We need the cover that closes a rack power strip over the top, back and both ends. Take x from mid-width, y rearward from the front, z up from the underside.

The carrier's front panel is 439 mm wide and fills y 0 to 1; near the front its floor fills z 0 to 1 at full width. The cover rests on a lip at z 42.4, against a rear lip at y 57.5 and outside end walls at x ±218.2. The top may reach z 43.65, the ends x ±222, the back y 65.

M3 screws with flush 5.4 mm heads enter the back at x ±65 and ±195, z 9. Mounting ears bear on the ends, each held by two M3 screws, and can be turned by quarters about the first; the places for the screws are at y/z 34/21.7, 49/14.2, 41.5/36.7, 19/29.2 and 26.5/6.7 on the left, inverted about z 21.7 on the right. An M4 earth stud sits in the back at x 20, z 30. Indoors; 20,000 yearly.

Between the lip and the height limit there is 1.25 mm, coating included. That settles 1 mm steel DC01 and a top at 43.4 mm. The cover is pierced, countersunk and blanked in a press, then folded and powder coated.

Top, back and ends are one piece, 439 mm wide and 58.5 mm to the back. The ends stand 0.3 mm outside the carrier's walls, so coated faces still slide past each other. The front edges stop at y 1.5 and the ends at z 1.5, so the ends stay 0.5 mm clear of the carrier's panel and floor. The flanges stop 1.8 mm short of the corners, so the bends do not run into each other.

The back holes are countersunk from 5.4 to 4 mm. That uses 0.7 mm of the sheet and leaves a 0.3 mm land. The end holes are plain, 4 mm, because the ears take the screw heads. A 4 mm hole takes the earth stud. The stud is pressed into the bare sheet before coating, and its thread and the seat around it are masked from the powder, so that the earth lead meets bare metal.

CAD program (CadQuery, mm):

```python
"""Cover. Top, back and two end walls."""

import cadquery as cq

WIDTH, DEPTH, HEIGHT = 439, 58.5, 43.4
SHEET = 1
BEND_R = 0.5
SEAM, CORNER = 1.5, 1.8  # the cover's front edge; how far flanges stop short of a corner
M3_CLEAR = 4
BACK_SCREWS, BACK_SINK = [(x, 9) for x in (-195, -65, 65, 195)], 5.4  # x and z
STUD = 4
COVER_STUD_AT = (20, 30)
EAR_SCREWS = [(34, 0), (49, -7.5)]  # y, and z from mid-height; the rear one keeps clear of the ear's own bend
(EAR_Y, EAR_Z), (REAR_Y, REAR_Z) = EAR_SCREWS
DY, DZ = REAR_Y - EAR_Y, REAR_Z - EAR_Z
EAR_TURNS = [(EAR_Y - DZ, EAR_Z + DY), (EAR_Y - DY, EAR_Z - DZ), (EAR_Y + DZ, EAR_Z - DY)]
END_HOLES = EAR_SCREWS + EAR_TURNS


def block(width, depth, height, bottom, bends, radius):
    """A block from the front edge back, with its bends rounded."""
    return (
        cq.Workplane("XY", origin=(0, SEAM, bottom))
        .box(width, depth, height, centered=(True, False, False))
        .edges(bends)
        .fillet(radius)
    )


# top and back
back_width = WIDTH - 2 * CORNER
cover = block(back_width, DEPTH - SEAM, HEIGHT, 0, ">Y and >Z", BEND_R + SHEET).cut(
    block(back_width, DEPTH - SEAM - SHEET, HEIGHT - SHEET, 0, ">Y and >Z", BEND_R)
)

# top and end walls
end_depth = DEPTH - CORNER - SEAM
ends = block(WIDTH, end_depth, HEIGHT - SEAM, SEAM, "|Y and >Z", BEND_R + SHEET).cut(
    block(WIDTH - 2 * SHEET, end_depth, HEIGHT - SEAM - SHEET, SEAM, "|Y and >Z", BEND_R)
)
cover = cover.union(ends)

# screw places on the left (-1) and right (1) ends
for side in (-1, 1):
    cover = (
        cover.copyWorkplane(cq.Workplane("YZ", origin=(side * WIDTH / 2, 0, HEIGHT / 2)))
        .pushPoints([(y, -side * z) for y, z in END_HOLES])
        .circle(M3_CLEAR / 2)
        .cutBlind(-side * SHEET)
    )

# screw places and stud on the back, facing outward
back = cq.Workplane("ZX", origin=(0, DEPTH, 0))
cover = (
    cover.copyWorkplane(back)
    .pushPoints([(z, x) for x, z in BACK_SCREWS])
    .cskHole(M3_CLEAR, BACK_SINK, 90, depth=SHEET)
)
cover = (
    cover.copyWorkplane(back)
    .pushPoints([(COVER_STUD_AT[1], COVER_STUD_AT[0])])
    .hole(STUD, SHEET)
)

result = cover
```
